- Ties the two side walls of a robot arm's turret together, one at the front and one at the back. 600 a year.
- Datum: midway between the walls, level with their screw holes; y across, z up.
- Walls: 3 mm thick, inner faces at y = ±24, with slots 5.2 x 3.2 mm at z = ±7 and a 3.2 mm hole at z = 0 for an M3x12 screw from outside.
- A lengthwise plate, 3 mm thick, ends in a 5 mm high tab at y = 0, z = 5, which this piece must hold.
- Below is a fixed plate, top at z = -12.5. If a bump tips the turret, this piece should land on it within about 1°; its outer face is 29 mm from the turning axis.
- Servo leads cross above, from z = 13.
- Put together by pupils with a screwdriver.

Screws come in at both ends of a thin plate, so the plate needs a thread in its edge. Acrylic of 3 mm would split there. A laser-cut T-slot holds an ordinary nut instead: the pocket is 2.6 x 5.7 mm, starts 3.5 mm from the edge, and its walls keep the nut from turning. The slot is 9.5 mm deep for the 9 mm of screw that enters.

Tabs 5 mm high sit above and below each screw. They locate the walls and take the shear, and the screw only clamps.

The body is 48 mm wide and reaches from z = -12 to 11. That leaves 0.5 mm to the fixed plate, which closes after 0.5 / 29 = 1° of tilt. On top it stays 2 mm under the leads.

The window for the lengthwise plate's tab is 3.2 x 5.2 mm, with 3.4 mm of sheet above it.

The model, in build123d:

```python
"""Cross plate, drawn flat: x here is the brief's y, y is its z, and the thickness runs from z = 0 to 3. The origin is level with its screws."""

from build123d import *

SHEET = 3
PLAY = 0.2                      # a tab in its slot
FREE_D = 3.2
NUT_AF, NUT_H = 5.5, 2.4        # ISO 4032 M3; screws with nuts are tightened to 0.15 N m
NUT_DEPTH = 3.5                 # from a plate's edge to its captive nut
BOLT_PITCH = 17.5
TYRE_D = 66
AXLE_Z = TYRE_D / 2
STANDOFF_L = 30
LOWER_TOP = AXLE_Z - (BOLT_PITCH + NUT_AF) / 2  # top of the car's lower deck, on which the wheel motors' lower nuts lie; like the turret's heights, it is counted from the ground
UPPER_Z = LOWER_TOP + STANDOFF_L
DECK_TOP = UPPER_Z + SHEET
SIDES = (-1, 1)
POST_L = 10
BASE_Z = DECK_TOP + POST_L
SKID = 0.5  # the turret's walls land on the base plate when a bump tips it by 1 degree
TURRET_W = 54
TURRET_BOTTOM = BASE_Z + SHEET + SKID
INNER_Y = TURRET_W / 2 - SHEET
CROSS_TOP = 91
CROSS_SCREW_Z = 80
CROSS_TAB = 5
CROSS_TAB_PITCH = 14
SUPPORT_TAB = 5
SUPPORT_TAB_Z = 85


def windows(points, w, h):
    with Locations(*points):
        Rectangle(w, h, mode=Mode.SUBTRACT)


def t_slot(edge, inward, screw_length):
    """Room for an M3 screw that comes through the mating plate, and for its captive nut."""
    depth = screw_length - SHEET + 0.5
    with Locations(Location(edge, inward)):
        Rectangle(2 * depth, FREE_D, mode=Mode.SUBTRACT)
        windows([(NUT_DEPTH + (NUT_H + PLAY) / 2, 0)], NUT_H + PLAY, NUT_AF + PLAY)


with BuildPart() as plate:
    with BuildSketch():
        with Locations((0, (CROSS_TOP + TURRET_BOTTOM) / 2 - CROSS_SCREW_Z)):
            Rectangle(2 * INNER_Y, CROSS_TOP - TURRET_BOTTOM)
        with Locations(*[(0, k * CROSS_TAB_PITCH / 2) for k in SIDES]):
            Rectangle(TURRET_W, CROSS_TAB)
        t_slot((-INNER_Y, 0), 0, 12)
        t_slot((INNER_Y, 0), 180, 12)
        windows([(0, SUPPORT_TAB_Z - CROSS_SCREW_Z)], SHEET + PLAY, SUPPORT_TAB + PLAY)
    extrude(amount=SHEET)

result = plate.part
```
